- Job: carry a specimen under a light microscope, with its number written at one end. Single use.
- Datum: centre of the underside; x across, y along, z up.
- Holders take 75 to 76 mm in y, 25 to 26 mm in x and 1.2 mm in z. Condensers need 0.9 to 1.1 mm of clear plate.
- Rack slots are 1.5 x 26.3 mm.
- A cover glass, 24 x 50 mm, lies flat on top, centred at x 0, y -10.
- Pencil or printer marks a 22 x 17 mm area on top, centred at x 0, y 27.5, with up to 3 N.
- A spring finger presses any one corner at 45° with 1 to 2 N, against two stops.
- Gloved handling; stacked dry, and must not cling.
- Water, ethanol, xylene; -80 to 121 °C, changed slowly, including autoclaving.
- 50 million a year.

Xylene and 121 °C rule out polystyrene, so the plate is soda-lime glass, broken from annealed 1 mm sheet and ground only round its edges. The broad faces stay smooth for the light.

At 75.8 x 25.8 mm, the outline leaves 0.2 mm below the holders' upper limits for grinding scatter. Each corner has a 45° clip with 2 mm legs, giving the finger a square face 2.8 mm long instead of a brittle point. Bevels of 0.2 mm on both faces take off the sharp edges and leave a 0.6 mm land for the stops.

The writing field is screen-printed epoxy ink with a mineral filler that takes pencil. Its border at y 17.9 clears the cover glass, which ends at y 15. The other sides stop 0.1 mm inside the bevels, for print register. At 0.02 mm high, the field props up the next slide so that the clear faces do not lie flat together. The ink's resistance to xylene and autoclaving has to be tested.

The part in CadQuery (millimetres):

```python
"""Slide."""

import math

import cadquery as cq

LENGTH = 75.8        # ISO 8037-1, 76 x 26 +0/-1, with room for grinding scatter: fits stage holders and slots
WIDTH = 25.8
THICKNESS = 1
CLIP = 2             # leg of each 45 degree corner clip
BEVEL = 0.2          # 45 degree bevel round both faces, with a land between
FIELD_LENGTH = 20    # matte writing field, printed on one end of the top face
FIELD_HEIGHT = 0.02  # the cured print stops a liquid film and spaces a stack
FIELD_MARGIN = 0.1   # bare flat between the print and the bevels, for the screen's register

# Glass plate with clipped corners and bevelled edges
plate = (
    cq.Workplane("XY")
    .rect(WIDTH, LENGTH)
    .extrude(THICKNESS)
    .edges("|Z")
    .chamfer(CLIP)
    .faces("|Z")
    .edges()
    .chamfer(BEVEL)
)

# Writing field, on the flat inside the bevels: cured epoxy ink, drawn in one solid with the glass
inset = BEVEL + FIELD_MARGIN
field_clip = CLIP - (2 - math.sqrt(2)) * inset  # keeps the inset even along the corner clips
field = (
    cq.Workplane("XY", origin=(0, LENGTH / 2 - FIELD_LENGTH, THICKNESS))
    .box(WIDTH - 2 * inset, FIELD_LENGTH - inset, FIELD_HEIGHT, centered=(True, False, False))
    .edges("|Z")
    .edges(">Y")
    .chamfer(field_clip)
)

result = plate.union(field)
```
